- 160 a year, for the flanks of a driverless vehicle that works among people.
- It holds an emergency stop button sunk into the side, so that a passing cart doesn't strike it but a hand reaches it at once.
- Skin: 4 mm painted steel with a round hole of 70 mm. The part sits behind it, on the hole's axis.
- Button: 22 mm type to IEC 60947-5-1, which needs a 22.3 mm hole. Its head is 40 mm across and stands 36 mm above its mounting face; a nut holds it from behind.
- Beside it: a steel wall 50 mm from the axis.
- Load: a hard blow of the hand on the button.

A deep-drawn cup would need a tool that 160 pieces don't repay, so I turn it from a sawn slug of S235, which welds to the skin.

The bore is 70 mm, flush with the skin's hole, and leaves 15 mm round the button's head for fingers. The cup is 40 mm deep with a 3 mm floor. From the floor to the outside of the skin is 37 + 4 = 41 mm, so the 36 mm button stays 5 mm below the surface.

The outside is 78 mm. That gives a 4 mm wall, as thick as the skin it is welded to, and keeps 11 mm from the steel wall beside it. The floor has the standard 22.3 mm hole, and the blow goes through it into the cup's wall.

The model, in CadQuery:

```python
"""Button cup."""

import cadquery as cq

LEAD_IN = 1  # chamfer on the cup's outside corners
CUP_D, CUP_BORE, CUP_DEPTH, CUP_FLOOR = 78, 70, 40, 3
BUTTON_HOLE = 22.3  # IEC 60947-5-1

cup = (
    cq.Workplane("XY")
    .circle(CUP_D / 2)
    .extrude(CUP_DEPTH)
    .edges("%CIRCLE")
    .chamfer(LEAD_IN)
    .faces(">Z")
    .workplane()
    .hole(CUP_BORE, CUP_DEPTH - CUP_FLOOR)
    .faces("<Z")
    .workplane()
    .hole(BUTTON_HOLE)
)

result = cup
```
